- The driven end of a winch drum for a towed sonar's cable, in a bay that floods with sea water.
- All sizes are about the drum's axis. The barrel, 450 mm outside with a 19 mm wall, joins one face.
- On the other face sits the winch drive: a 210 mm spigot that enters the drum, a 280 mm flange, and eight M12 bolts on a 250 mm circle, reaching 15 mm in.
- Torque 4.5 kN·m. Cable of 16 mm is wound under up to 14 kN and builds to 660 mm diameter, pressing sideways on this part.
- Nothing may reach beyond 392 mm from the axis, where the carriage that guides the cable passes this part at the end of its travel. The floor lies at 411 mm.
- The finished drum must run true.
- 4 a year.

A disc of 760 mm stands 50 mm above the full coil, three cable diameters, so a loose turn stays on the drum. It also clears the floor by 31 mm, and the cable guide's carriage by 12 mm.

The wound layers wedge the flange outward, and its root at the barrel works hardest. With 15.9 mm plate I estimate about 140 MPa there, to be tested, against a yield of about 205 for 316. That steel suits a flooded bay and welds to the barrel.

Welding pulls a disc out of true. So the 210.14 mm bore and a 284 mm seat, 1.5 mm deep, are machined after it, in line with the drum's other end. The spigot centres the drive.

The eight M12 threads keep 14.4 mm of depth under the seat, and the torque puts 4.5 kN on each bolt. Eight 70 mm holes lie on a 600 mm circle. They span 265 to 335 mm from the axis, so the coil's outer layers press on their edges, and sharp ones would cut into the cable. So those edges have a 3 mm radius on the barrel's face, milled before welding, while that face lies open. The blank is laser-cut.

CAD program (OpenSCAD, mm):

```openscad
// Tow drive flange.

$fn = 96;
FINE = 360;  // facets of the large circles
eps = 0.01;

T16 = 15.88;
MILLED_REGISTER = 0.14;
SPOT = 1.5;  // the depth of a seat that is faced after welding

TOW_DRIVE_HUB_FLANGE = 280;
TOW_DRIVE_HUB_PCD = 250;
TOW_DRIVE_HUB = 210;
TOW_DRIVE_BOLT = 12;
TOW_DRIVE_BOLTS = 8;

TOW_FLANGE_D = 760;
TOW_FLANGE_T = T16;

TOW_WINDOW_PCD = 600;
TOW_WINDOW_D = 70;
TOW_WINDOWS = 8;
WINDOW_ROUND = 3;  // on the windows' edges at the barrel's face, where the cable presses; milled before welding

TOW_DRIVE_BORE = TOW_DRIVE_HUB + MILLED_REGISTER;
TOW_DRIVE_SEAT = TOW_DRIVE_HUB_FLANGE + 4;

module circle_of(pcd, count, start = 0) {
    for (k = [0 : count - 1])
        rotate([0, 0, start + 360 * k / count])
            translate([pcd / 2, 0, 0])
                children();
}

// A window's cutter, flared at the bottom to round the edge there
module window(d, round) {
    r = d / 2;
    steps = 24;
    rotate_extrude()
        polygon(concat(
            [[0, -eps], [r + round, -eps]],
            [for (k = [0 : steps])
                let (a = 270 - 90 * k / steps)
                [r + round + round * cos(a), round + round * sin(a)]],
            [[r, TOW_FLANGE_T + eps], [0, TOW_FLANGE_T + eps]]
        ));
}

module tow_flange(bore, seat, bolt_pcd, bolts) {
    difference() {
        cylinder(d = TOW_FLANGE_D, h = TOW_FLANGE_T, $fn = FINE);

        translate([0, 0, -eps])
            cylinder(d = bore, h = TOW_FLANGE_T + 2 * eps, $fn = FINE);

        translate([0, 0, TOW_FLANGE_T - SPOT])
            cylinder(d = seat, h = SPOT + eps, $fn = FINE);

        circle_of(bolt_pcd, bolts)
            translate([0, 0, -eps])
                cylinder(d = TOW_DRIVE_BOLT, h = TOW_FLANGE_T + 2 * eps);

        circle_of(TOW_WINDOW_PCD, TOW_WINDOWS, 22.5)
            window(TOW_WINDOW_D, WINDOW_ROUND);
    }
}

tow_flange(TOW_DRIVE_BORE, TOW_DRIVE_SEAT, TOW_DRIVE_HUB_PCD, TOW_DRIVE_BOLTS);
```
